On a sewer crawler each wheel is drawn on to its axle by one M8 button-head screw, 14 mm across the head and tightened to 8 N m. This part goes between the screw and the aluminium hub, whose end face has a hexagon hole of 12 mm across flats in the middle. The axle ends 0.3 mm below that face. Round the face the tyre leaves a recess 46.2 mm across and 2.5 mm deep. The outside rubs on pipe walls in gritty sewage. We need 900 a year.

The screw's head is hardly larger than the hole it has to bridge. At 8 N m it pulls with about 8/(0.2 x 0.008) = 5 kN. Straight on the hub it would bear on only 29 mm2 round the hexagon, or 170 MPa, and at the hexagon's corners the rim under the head is less than 0.1 mm wide.

A flat washer 2.5 mm thick spreads that load to a circle of roughly 19 mm, where the pressure falls to about 30 MPa. It fills the recess flush and has 0.1 mm round its 46 mm edge. It therefore also covers the hub's end face against the pipe wall.

Stainless 316 stands the sewage and the rubbing without a coating that could wear off. The shape is a circle with a 9 mm clearance hole, so it is laser cut from sheet, then tumbled to take off the burr and passivated.

The model, in build123d:

```python
"""Wheel disc."""

from build123d import *

CLEAR = {2: 2.4, 2.5: 2.9, 3: 3.4, 4: 4.5, 5: 5.5, 6: 6.6, 8: 9}
DISC_D, DISC_T = 46, 2.5
UP = (0, 0, 1)
ON_Z = (Align.CENTER, Align.CENTER, Align.MIN)


def turned(profile):
    """A solid about z through corners (radius, z)."""
    with BuildPart() as solid:
        with BuildSketch(Plane.XZ):
            Polygon(*profile, align=None)
        revolve(axis=Axis.Z)
    return solid.part


def holes(points, out, profile):
    """Holes whose mouths lie at the points and face out; the profile is (radius, depth) from the mouth down."""
    tool = turned([(0, 0), *((r, -depth) for r, depth in profile), *([(0, -profile[-1][1])] if profile[-1][0] else [])])
    with Locations(*(Plane(point, z_dir=out) for point in points)):
        add(tool, mode=Mode.SUBTRACT)


def plain(d, depth):
    return [(d / 2, 0), (d / 2, depth)]


with BuildPart() as face:
    Cylinder(DISC_D / 2, DISC_T, align=ON_Z)
    holes([(0, 0, DISC_T)], UP, plain(CLEAR[8], DISC_T))

result = face.part
```
